Design the mount that joins a small clockwork motor to the plastic shell of a walking toy.

- Datum: middle x = 0, front −y, heights from the table.
- The motor's two side plates stand on it at z = 63. Each has two tabs, 0.6 x 3 mm, pointing down at x = ±7.3, y = −24 and 20, to be folded underneath.
- The shell's front wall runs from y = −28.1 (inside) to −29.5. It has slots of 0.7 x 3.3 mm, upright, at x = ±9.1, z = 65.
- At the rear, a shell boss at (0, 21) rests on z = 63 and takes a 2.2 mm screw from below.
- Legs swing on both sides from |x| = 9.5 outward, rivet heads included. A balance wheel turns above, down to z = 64.6.
- Loads: 81 N mm of winding torque about x; 1.4 N of motor and legs when the toy is lifted.
- The shell must come off for oiling.
- Indoors; 50 a year.

The winding torque acts over the 49 mm between front wall and rear screw, so each end sees only 81/49 = 1.7 N. Thin sheet is enough: DC01, 0.4 mm, laser cut, bent and zinc plated.

The floor is 17 mm wide, with its top at z = 63. Four slots of 0.8 x 3.3 mm take the motor's tabs with 0.2 to 0.3 mm of play. A 2.4 mm hole clears the screw.

At the front two short ears are bent up, 18.6 mm apart over their outsides, which keeps them inside the 19 mm between the legs. Their front edges stop against the shell's wall. From each a 3 mm tab passes through and is folded toward the middle. It arrives straight and is folded at assembly; for oiling it is straightened again. Mild steel allows that a few times, not many.

CAD program (build123d, mm):

```python
"""Bracket, drawn as fitted. The motor stands on its floor; the tabs of its two ears pass through the shell's front wall and are folded there.
It is made with these two tabs straight, 4.8 mm long from the ears' front edges."""

from build123d import *

WALL = 1.4
BAND = (29.3, -29.5, 31, 6)  # half width, front, rear, corner bevel
SLOT_PLAY = 0.3
PLATE_X = 7
PLATE_T = 0.6
CUT_PLAY = 0.2
FLOOR_Z, BRACKET_T, BRACKET_HALF, BRACKET_EAR_L, BRACKET_EAR_TOP = 63, 0.4, 8.5, 6, 68
PLATE_TABS = (-24, 20)
PLATE_TAB_W = 3
TAB_X, TAB_Z, TAB_W, TAB_L, TAB_R = 9.3, 65, 3, 3.6, 0.2
TAIL_SCREW_Y = 21
TAIL_R = 2.7
TAIL_CLEAR = 2.4


def tab_tip(r, reach, width):
    return min(0.45 * width, reach - r - 0.1)


def folded_tab(t, r, drop, reach, width):
    """A tab that runs down from z = 0 between y = -t and 0, and is folded toward +y at depth drop."""
    with BuildPart() as p:
        with BuildSketch(Plane.YZ) as s:
            Polygon((0, 0), (-t, 0), (-t, -drop - t), (reach, -drop - t), (reach, -drop), (0, -drop), align=None)
            fillet(s.vertices().sort_by_distance((0, -drop, 0))[0], r)
            fillet(s.vertices().sort_by_distance((-t, -drop - t, 0))[0], r + t)
        extrude(amount=width / 2, both=True)
        fillet(p.edges().filter_by(Axis.Z).group_by(Axis.Y)[-1], tab_tip(r, reach, width))
    return p.part


BRACKET_FRONT = BAND[1] + WALL
BRACKET_REAR = TAIL_SCREW_Y + TAIL_R
BRACKET_TAB = (BRACKET_T, TAB_R, WALL, TAB_L - BRACKET_T, TAB_W)
PLATE_SLOT = (PLATE_T + CUT_PLAY, PLATE_TAB_W + SLOT_PLAY)
PLATE_SLOTS = [(s * (PLATE_X + PLATE_T / 2), y) for s in (1, -1) for y in PLATE_TABS]


def bracket_floor():
    with BuildSketch() as s:
        with Locations((0, BRACKET_FRONT)):
            Rectangle(2 * BRACKET_HALF, BRACKET_REAR - BRACKET_FRONT, align=(Align.CENTER, Align.MIN))
        fillet(s.vertices().group_by(Axis.Y)[-1], 1)
        with Locations((0, TAIL_SCREW_Y)):
            Circle(TAIL_CLEAR / 2, mode=Mode.SUBTRACT)
    return s.sketch


tab = folded_tab

floor, lug = bracket_floor(), tab(*BRACKET_TAB)
with BuildPart() as p:
    with BuildSketch(Plane.XZ.offset(-BRACKET_FRONT)):
        for inset, mode in ((0, Mode.ADD), (BRACKET_T, Mode.SUBTRACT)):
            with Locations((0, FLOOR_Z - BRACKET_T + inset)):
                RectangleRounded(2 * (TAB_X - inset), 2 * TAB_X, 2 * BRACKET_T - inset, align=(Align.CENTER, Align.MIN), mode=mode)
    extrude(amount=-BRACKET_EAR_L)
    split(bisect_by=Plane.XY.offset(BRACKET_EAR_TOP), keep=Keep.BOTTOM)
    with BuildSketch(Plane.XY.offset(FLOOR_Z)):
        add(floor)
    extrude(amount=-BRACKET_T)
    with BuildSketch(Plane.XY.offset(FLOOR_Z)):
        with Locations(*PLATE_SLOTS):
            RectangleRounded(*PLATE_SLOT, 0.15)
    extrude(amount=-BRACKET_T, mode=Mode.SUBTRACT)
    with Locations(*[Plane((s * (TAB_X - BRACKET_T), BRACKET_FRONT, TAB_Z), (0, 0, -s), (0, 1, 0)) for s in (1, -1)]):
        add(lug)

result = p.part
```
